In an optical encoder, a light sensor sits under a slit mask and passes its signals up to a main board. Design the carrier for the sensor: outline, thickness and holes. Datum: the encoder's axis, and Z 0 on the two bosses that support it.

- Bosses: M2 threads at (±10.5, -7) mm.
- Two posts, about 2.6 mm across, at (±5.5, -12.3). They pass through and hold the mask, underside at Z 2.4.
- Sensor: 4 × 4 × 1.2 mm, centred at (0, -12.3), close under the mask without touching.
- Nine 0.4 mm square pins, 1.27 mm apart, in a straight row square to the 315 degree direction, 16.7 mm out.
- Bearing boss on the axis: 17.8 mm across.
- Screw posts of 4.4 mm at (±17.6, 0).
- Surrounding ring: inside radius 19.4 mm.
- Turning disc: 29 mm across, underside at Z 3.0.
- 20,000 a year.

Height decides the thickness. The sensor is 1.2 mm tall and the mask lies at 2.4, so a 1 mm FR4 board leaves 0.2 mm between them. The common 1.6 mm board would push the sensor 0.4 mm into the mask. M2 pan heads, 1.6 mm high, then stay 0.4 mm under the turning disc.

Everything it carries lies on one side of the axis, so the board is a crescent. A straight edge at Y -4 clears the screw posts by 1.8 mm. The 18.6 mm bore clears the bearing boss by about 0.4 mm, and the 18.7 mm outer radius clears the ring by 0.7.

The mask's posts also place the board: their holes are 2.7 mm, so the board sits true to the posts within about 0.06 mm. Between sensor and mask, the errors of soldering the one and setting the other on its posts come on top. The screw holes, at 2.2 mm, are looser and only clamp. The pin holes are 0.65 mm, for pins that measure 0.57 across their corners.

The part in CadQuery (millimetres):

```python
"""Detector board."""

import math
import cadquery as cq

SIDE = 60
M2_CLEAR = 2.2
TRACK_R = 12.3
MASK_POST_X = 5.5
MASK_POST_D = 2.7
DETECTOR_T = 1
DETECTOR_R = 18.7
DETECTOR_BORE = 18.6
DETECTOR_CHORD = 4
DETECTOR_SCREWS = [(-10.5, -7), (10.5, -7)]
HEADER_NETS = ["GND", "A", "B", "Z", "U", "V", "W", "LED", "+5V"]
HEADER_R, HEADER_ANGLE, HEADER_PINS, HEADER_PITCH, HEADER_HOLE = 16.7, 315, len(HEADER_NETS), 1.27, 0.65


def turned(u, v, degrees):
    """The point (u, v), turned about the origin."""
    c, s = math.cos(math.radians(degrees)), math.sin(math.radians(degrees))
    return u * c - v * s, u * s + v * c


MASK_POSTS = [(side * MASK_POST_X, -TRACK_R) for side in (-1, 1)]
HEADER_HOLES = [turned(HEADER_R, (k - (HEADER_PINS - 1) / 2) * HEADER_PITCH, HEADER_ANGLE) for k in range(HEADER_PINS)]

part = (
    cq.Workplane("XY")
    .circle(DETECTOR_R)
    .circle(DETECTOR_BORE / 2)
    .extrude(DETECTOR_T)
    .cut(
        cq.Workplane("XY")
        .box(SIDE, SIDE, DETECTOR_T, centered=(True, False, False))
        .translate((0, -DETECTOR_CHORD, 0))
    )
    .edges("|Z")
    .fillet(1)
)
for holes, d in ((DETECTOR_SCREWS, M2_CLEAR), (MASK_POSTS, MASK_POST_D), (HEADER_HOLES, HEADER_HOLE)):
    part = part.faces(">Z").workplane(origin=(0, 0, 0)).pushPoints(holes).hole(d)

result = part
```
